- Takes the roll motor's drive from a pinion and passes it to a hollow shaft in a robot's forearm.
- Positions run forward from the rear face of the teeth.
- Pinion: module 2, 40 teeth, 110 mm away, covering −1 to 15; reduction 1.75.
- Torque 18 N m rated, 55 peak; about 1,950 rpm, both ways.
- Outside: a 75 × 95 × 10 bearing at 42 to 52, and a lip seal for a 72 mm track at 54 to 61.
- Inside: the outer ring of a 50 × 65 × 7 bearing at 0 to 7, put in by hand with retaining compound, and a seal of 62 mm outside diameter at 8 to 16.
- A separate 48 mm hub turns inside, as far as 47.
- Shaft: 61.6 mm outside, 56 bore, starting at 64.
- Gear chamber: 152 mm bore, greased.
- 800 needed yearly.

A pinion of 40 teeth at 110 mm centres needs a wheel of 70. Its tips are 144 mm across, which leaves 4 mm to the chamber wall. The face is 14 mm wide, inside the pinion's 16, so small axial errors cost no contact.

I turn it from 42CrMo4 already tempered to 36 HRC, induction-harden the seal track to 55 HRC, grind track and seats and hob the teeth last. No quench then disturbs teeth or bores. The track runs at 7.4 m/s, and the lip would wear a groove in softer steel.

The hub steps down forward, from an 80 mm shoulder to the 75 bearing seat and the 72 seal track, so bearing and seal both go on from the front. A tapered nose leads the seal on. Inside, the small bearing's seat has 0.02 mm of play for fitting by hand; retaining compound fills it, because this ring turns under the tooth load and would creep. The 56 bore clears the inner hub by 4 mm.

The shaft is shrunk 36 mm deep with 0.08 mm interference. That gives about 16 MPa and, at a friction of 0.12, some 390 N m, seven times the peak. No key is needed.

The part in CadQuery (millimetres):

```python
"""Roll wheel. z points forward; the rear face of the teeth, from which the brief counts, lies at z = 124."""

import math
import cadquery as cq


def polar(radius, angle):
    return radius * math.cos(math.radians(angle)), radius * math.sin(math.radians(angle))


K5 = 0.012
PUSH_FIT = 0.02  # play of a bearing ring or dowel that goes into its seat by hand
BACKLASH = 0.1
FOREARM_SPIGOT = 175 - 9

module, teeth, width = 2, 70, 14
x = 124
x0 = 188
end = x0 + 36
hub = 72 / 2
edge = 0.5

tip_radius = module * (teeth + 2) / 2
bearing = (75 + K5) / 2
seat = (65 + PUSH_FIT) / 2
shrunk = (61.6 - 0.08) / 2


def involute(angle):
    return math.tan(angle) - angle


def half_tooth(module, teeth, radius, backlash):
    """Half the angle that a 20 degree involute tooth covers at this radius."""
    pitch, pressure = module * teeth / 2, math.radians(20)
    return math.degrees(
        (math.pi * module - 2 * backlash) / 4 / pitch
        + involute(pressure)
        - involute(math.acos(min(1, pitch * math.cos(pressure) / radius)))
    )


# The hub carries a bearing and ends in a lead-in for the seal around it.
profile = [
    (tip_radius - edge, x),
    (tip_radius, x + edge),
    (tip_radius, x + width - edge),
    (tip_radius - edge, x + width),
    (40, x + width),
    (40, FOREARM_SPIGOT - edge),
    (40 - edge, FOREARM_SPIGOT),
    (bearing, FOREARM_SPIGOT),
    (bearing, FOREARM_SPIGOT + 10),
    (hub, FOREARM_SPIGOT + 10),
    (hub, end - 5),
    (hub - 1.5, end),
    # bore, from the front to the rear
    (shrunk + edge, end),
    (shrunk, end - edge),
    (shrunk, x0),
    (28 + edge, x0),
    (28, x0 - edge),
    (28, x + 16 + edge),
    (28 + edge, x + 16),
    (31, x + 16),
    (31, x + 7),
    (seat, x + 7),
    (seat, x + edge),
    (seat + edge, x),
]
wheel = cq.Workplane("XZ").polyline(profile).close().revolve(360, (0, 0, 0), (0, 1, 0))

# A gear with a tooth on +x, inside a circle that clears the blank
pitch = module * teeth / 2
low, high = pitch - 1.25 * module, pitch + 1.1 * module
flank = [(r, half_tooth(module, teeth, r, BACKLASH)) for r in (low, pitch, high)]

gaps = cq.Workplane("XY", origin=(0, 0, x)).circle(module * (teeth / 2 + 1.5))
for k in range(teeth):
    middle = 360 * k / teeth
    rising = [polar(r, middle - a) for r, a in flank]
    falling = [polar(r, middle + a) for r, a in flank[::-1]]
    gaps = gaps.lineTo(*rising[0]) if k else gaps.moveTo(*rising[0])
    gaps = (
        gaps.threePointArc(rising[1], rising[2])
        .lineTo(*falling[0])
        .threePointArc(falling[1], falling[2])
    )
gaps = gaps.close().extrude(width)

result = wheel.cut(gaps)
```
